Behind a tea counter stands a post that carries a robot figure with two arms. We need the seat on which the post's foot is bolted.

1. Below it lie two parallel 40 x 40 mm steel tubes, centred at x = -40 and 40 mm from the seat's middle.
2. The post's foot is a plate of 190 x 146 mm, 12 mm thick. It has clearance holes for M12 at (±75, ±55) mm, and a hole and a slot for 6 mm dowels at (-75, 0) and (75, 0).
3. Cables rise through the middle, in a rubber bush made for a 30 mm hole.
4. The figure leans on it with 430 N and 220 N m about x; allow double the moment for starts and stops.
5. The post comes off for transport and must return to the same place.

Forty are needed a year, for dry indoor use.

A tilted seat shows at the robot's hands, which reach about 1,160 mm from the post: 0.1 mm over the foot's 146 mm becomes 0.8 mm there. So the plate is laser-cut from 15 mm S235, welded to the tubes, and only then faced to 12 mm, drilled, tapped and reamed.

Its outline follows the foot. The M12 threads run right through and lie outside the tubes, so the screws' tips are free. Two reamed 6 mm holes, 150 mm apart, hold the dowels that bring the post back to its place. The 30 mm cable hole fits in the 40 mm gap between the tubes.

At 440 N m each screw pulls 440 / 0.11 / 2 = 2 kN, 15 mm outside a tube. Over 40 mm of plate width that is 30,000 / 960 = 31 MPa.

The model, in OpenSCAD:

```openscad
// Post seat.

$fn = 96;

POST_PLATE = [190, 146, 12];
POST_BOLTS = [75, 55];
POST_BUSH = 30;  // for cables
BIG_DOWEL = 6;
POST_THREAD = 12;
POST_CORNER = 15;
eps = 1;

// A rounded rectangle.
module rounded_rectangle(length, width, corner) {
    offset(r = corner)
        square([length - 2 * corner, width - 2 * corner], center = true);
}

module through_hole(x, y, d) {
    translate([x, y, -eps])
        cylinder(d = d, h = POST_PLATE[2] + 2 * eps);
}

difference() {
    linear_extrude(POST_PLATE[2])
        rounded_rectangle(POST_PLATE[0], POST_PLATE[1], POST_CORNER);

    through_hole(0, 0, POST_BUSH);

    for (x = [-1, 1]) {
        for (y = [-1, 1])
            through_hole(x * POST_BOLTS[0], y * POST_BOLTS[1], POST_THREAD);
        through_hole(x * POST_BOLTS[0], 0, BIG_DOWEL);
    }
}
```
